This part closes the front of the wheel well in a driverless pallet truck, between two horizontal chassis plates, and carries the middle of a sheet skirt. Heights are from the floor, widths from the centre line.

- Lower chassis plate: top face at 83 mm. Upper plate: underside at 243.3 mm.
- Its front face lies flush with the upper plate's front edge.
- Two upright webs end against its back, at 166 to 174 mm on each side.
- The skirt, about 4 kg, reaches from 84 to 255 mm, lies on the front face and is held by four M6 screws: 153 mm each side, at heights of 107 and 197 mm.
- With the skirt off and the drive wheel turned sideways, a long key must reach the wheel's M12 screws. Each comes in turn to the centre line at 155 mm; its head is 18 mm across. With the truck jacked up, the sprung wheel hangs up to 15 mm lower in the chassis.
- A sensor lead passes on the centre line at 228 mm. The sensor's two fixing bushes, 9.5 mm across, stand 3.8 mm out of the skirt's back at the same height, 22 mm each side.
- Dry indoor use; 200 a year.

The plate has to fill a 160.3 mm gap, hold four threads and still let a key and a lead through. A flat laser-cut blank in S235 does all of it, welded along its top and bottom edges. Both welds are made from behind, because the skirt covers the joints in front and a bead there would hold it off.

It is 372 mm wide, so it covers both web ends and runs 12 mm past them. At 6.35 mm thick it takes M6 threads directly, with about one diameter of engagement, so no nuts are needed behind the skirt.

One window serves both openings. It is 90 mm wide and runs from 133 to 235 mm above the floor, with 10 mm corner radii. The wheel screw at 155 mm has 13 mm free below its head, and the lead at 228 mm passes near the top. The sensor's bushes beside the lead clear the upper edge of the window by 2 mm. With the truck jacked up, the screw may hang at 140 mm against the plate: its head is then partly hidden, and a 10 mm key, 11.5 mm over its corners, clears the lower edge by only 1 mm. The window stops 8 mm short of the upper edge, so that edge stays whole for its weld. The skirt screws lie well outside it, at 153 mm.

CAD program (FreeCAD, mm):

```python
"""Front plate, drawn lying flat: x is the width from the centre line, y the height from the floor, and z runs forward from the back face."""

import FreeCAD as App
import Part
from FreeCAD import Vector

SIDES = (-1, 1)  # right, left
T6 = 6.35
T13 = 12.7
BASE_TOP = 83
FLOOR_TOP = 256
FLOOR_LOW = FLOOR_TOP - T13
WEB_Y = 166
SKIRT_FRONT = [(s * 153, z) for s in SIDES for z in (107, 197)]


def holes(d, *points):
    """Round holes through the plate; a hole of a thread's own diameter is tapped."""
    return [Part.makeCylinder(d / 2, T6 + 2, Vector(x, y, -1)) for x, y in points]


def window(at, w, h, r):
    x, y = at
    box = Part.makeBox(w, h, T6 + 2, Vector(x - w / 2, y - h / 2, -1))
    corners = [e for e in box.Edges if e.BoundBox.ZLength > T6]
    return box.makeFillet(r, corners)


half_width = WEB_Y + 20
plate = Part.makeBox(2 * half_width, FLOOR_LOW - BASE_TOP, T6, Vector(-half_width, BASE_TOP, 0))
for hole in holes(6, *SKIRT_FRONT):
    plate = plate.cut(hole)
plate = plate.cut(window((0, 184), 90, 102, 10))  # for the wheel's screws and the docking sensor's lead

result = plate
Part.show(result)
```
